Two uprights carry the boom of a gantry arm above an ingot oven. Each stands on a frame seat 50 mm wide across the machine, and the boom's underside, 70 mm wide along the machine, is 1,160 mm above that seat. The harder-worked upright takes about 2 kN downwards. A diagonal brace under the boom also pushes it sideways, across the machine, with 2 kN at 880 mm above the seat. A 6 mm cable has to run up it under cover, entering from the oven's side 70 mm above the seat and leaving on the opposite side at 780 mm. Eighty a year will be made.

A hollow section suits both jobs, since the cable can run inside it. I take S235 tube of 70 × 50 × 5: the 70 mm matches the boom's underside and the 50 mm the seat, so neither end overhangs. It is sawn square to 1,160 mm.

The brace decides the strength. Its push bends the post with 2,000 × 880 × 280 / 1,160 = 425 N m about the weaker way. With a section modulus of 15,400 mm³ that is 28 MPa, and the downward load adds only 2 MPa.

Two 14 mm holes, drilled in a jig in opposite faces, take the cable with a rubber grommet round it.

CAD program (FreeCAD, mm):

```python
"""Mast post."""

import FreeCAD as App
import Part
from FreeCAD import Vector

SIDES = (-1, 1)  # along x: the oven's side, the side away from it
MAST_TUBE = (70, 50, 5)
BOOM_CHANNEL = (180, 70, 8)
TUBE_CORNER = 1.5  # outer corner radius, in walls
FRAME_Z = (280, 1280)
BOOM_Z = 2530
BOOM_BOTTOM = BOOM_Z - BOOM_CHANNEL[0] / 2
PANEL_Z = 2060
MAST_HOLE_Z, MAST_HOLE = (1350, PANEL_Z), 14


def rounded(length, w, h, radius):
    """A bar along z, centred on the origin, with round corners."""
    bar = Part.makeBox(w, h, length, Vector(-w / 2, -h / 2, -length / 2))
    corners = [e for e in bar.Edges if abs(e.CenterOfMass.z) < 0.001]
    return bar.makeFillet(radius, corners)


def tube(length, w, h, wall):
    """A length of hollow section along z, centred on the origin; w lies along x."""
    corner = TUBE_CORNER * wall
    outer = rounded(length, w, h, corner)
    inner = rounded(length, w - 2 * wall, h - 2 * wall, corner - wall)
    return outer.cut(inner)


MAST_HEIGHT = BOOM_BOTTOM - FRAME_Z[1]

w, h, wall = MAST_TUBE
piece = tube(MAST_HEIGHT, w, h, wall)
for s, z in zip(SIDES, MAST_HOLE_Z):  # the cable's way in, and its way out
    place = Vector(s * w / 2, 0, z - FRAME_Z[1] - MAST_HEIGHT / 2)
    piece = piece.cut(Part.makeCylinder(MAST_HOLE / 2, wall, place, Vector(-s, 0, 0)))

result = piece
Part.show(result)
```
